The rear of a robot arm's cover is open so that the cover lifts off. This part closes the gap and carries the user's connections.

- Datum: the elbow axis and the frame's rim.
- The gap is 63.1 wide at the rim and 61 at the top. A plate lies 98 above the rim.
- The cover's outside is R44 at the rim and leans in by 0.8°. The part continues it.
- Frame pad: its inner face is 33 behind the axis, and its top is level with the rim. Two M4 screws come through it from outside, 7.5 below the rim and 7.5 each side of the middle.
- A trim band is screwed on with two M4, 8 above the rim, 31° each side of the rear.
- Fittings: one M16-threaded socket, two M12 air unions, one 12 mm button.
- Pull on a hose: 100 N.
- Quantity: 600 a year. It is in sight and has the cover's colour.

The part needs a round back, a flat inside and threads, and it must take a tug on a hose. It is milled from 6061 flat bar. A ball mill cuts the round in straight passes. Then it is tumbled and painted.

- **Outline:** 62.1 wide at the rim and 60.1 at the top, 0.5 clear of the cover on each side. It ends 0.3 under the plate.
- **Tongue:** 28 wide and 7 thick, reaching 13 below the rim against the pad. A 100 N pull on the air unions, 57 above the rim, loads the screws with 100 × 57 / 7.5 = 760 N, or 380 N each.
- **Recess:** 46 × 68. It leaves a 5 mm wall for the fittings' nuts and sinks the socket inside the arm's round.
- **Fittings:** socket lowest, unions 23 apart above it, button on top, so that their nuts clear each other.
- **Band threads:** M4, drilled radially in a jig.

The part in CadQuery (millimetres):

```python
"""Port post. Stands on the frame's rim, its tongue screwed to the frame's rear pad, and continues the cover's round.

The elbow axis is x = y = 0, and the rear is -x; z = 0 lies 438 below the rim."""

import math
import cadquery as cq

ARM_R = 44
RIM_Z = 438
BAND_SCREW_ANGLE = 31
DECK_Z = 540
COVER_DRAFT = 0.8
LID_HALF = 30
WINDOW_DRAFT = 0.6
PORT_BACK, PORT_FACE, PORT_TOP = -26, -31, 535.7  # the post that closes the cover's rear and carries the user's ports
PORT_RECESS, PORT_RECESS_Z = (46, 68, 6), 490
ARM_USER_AT, ARM_AIR_AT, BUTTON_AT = (0, 467), [(-11.5, 495), (11.5, 495)], (13, 513)  # y, z
TONGUE_X, TONGUE_W, TONGUE_Z, TONGUE_CORNER, TONGUE_SCREWS = -33, 28, 425, 6, [(-7.5, 430.5), (7.5, 430.5)]
COVER_SCREW_Z = 446
M12_THREAD = 16
AIR_THREAD = 12
BUTTON_D = 12


def window_growth(z):
    return (DECK_Z - z) * math.tan(math.radians(WINDOW_DRAFT))


def cover_r(z):
    return ARM_R - (z - RIM_Z) * math.tan(math.radians(COVER_DRAFT))


PORT_HOLES = [(M12_THREAD + 0.5, [ARM_USER_AT]), (AIR_THREAD + 0.5, ARM_AIR_AT), (BUTTON_D + 0.2, [BUTTON_AT])]
BAND_THREAD_L = cover_r(COVER_SCREW_Z) + PORT_BACK / math.cos(math.radians(BAND_SCREW_ANGLE))


def port_post_outline():
    side = [(TONGUE_W / 2, TONGUE_Z), (TONGUE_W / 2, RIM_Z), *[(LID_HALF + window_growth(z), z) for z in (RIM_Z, PORT_TOP)]]
    return (
        cq.Workplane("YZ")
        .workplane(offset=PORT_BACK)
        .polyline([*side, *[(-y, z) for y, z in side[::-1]]])
        .close()
        .extrude(-ARM_R)
        .edges("|X")
        .edges(cq.selectors.BoxSelector((-100, -TONGUE_W / 2 - 1, RIM_Z - 1), (0, TONGUE_W / 2 + 1, RIM_Z + 1)))
        .fillet(TONGUE_CORNER)
    )


def port_recess():
    width, height, corner = PORT_RECESS
    return (
        cq.Workplane("YZ")
        .workplane(offset=PORT_FACE)
        .center(0, PORT_RECESS_Z)
        .rect(width, height)
        .extrude(-ARM_R)
        .edges("|X")
        .fillet(corner)
    )


cone = (
    cq.Workplane("XZ")
    .polyline([(0, RIM_Z), (ARM_R, RIM_Z), (cover_r(PORT_TOP), PORT_TOP), (0, PORT_TOP)])
    .close()
    .revolve(360, (0, 0), (0, 1))
)
tongue = (
    cq.Workplane("XY")
    .workplane(offset=TONGUE_Z)
    .box(-2 * TONGUE_X, 2 * LID_HALF, RIM_Z - TONGUE_Z, centered=(True, True, False))
)
post = cone.union(tongue).intersect(port_post_outline()).cut(port_recess())

for d, places in (*PORT_HOLES, (4, TONGUE_SCREWS)):
    post = post.cut(
        cq.Workplane("YZ", origin=(TONGUE_X, 0, 0)).pushPoints(places).circle(d / 2).extrude(PORT_BACK - TONGUE_X)
    )

# the band's two screws
band_screw = cq.Workplane("YZ", origin=(-ARM_R, 0, COVER_SCREW_Z)).circle(4 / 2).extrude(BAND_THREAD_L + 3)
for side in (-1, 1):
    post = post.cut(band_screw.rotate((0, 0, 0), (0, 0, 1), side * BAND_SCREW_ANGLE))

result = post
```
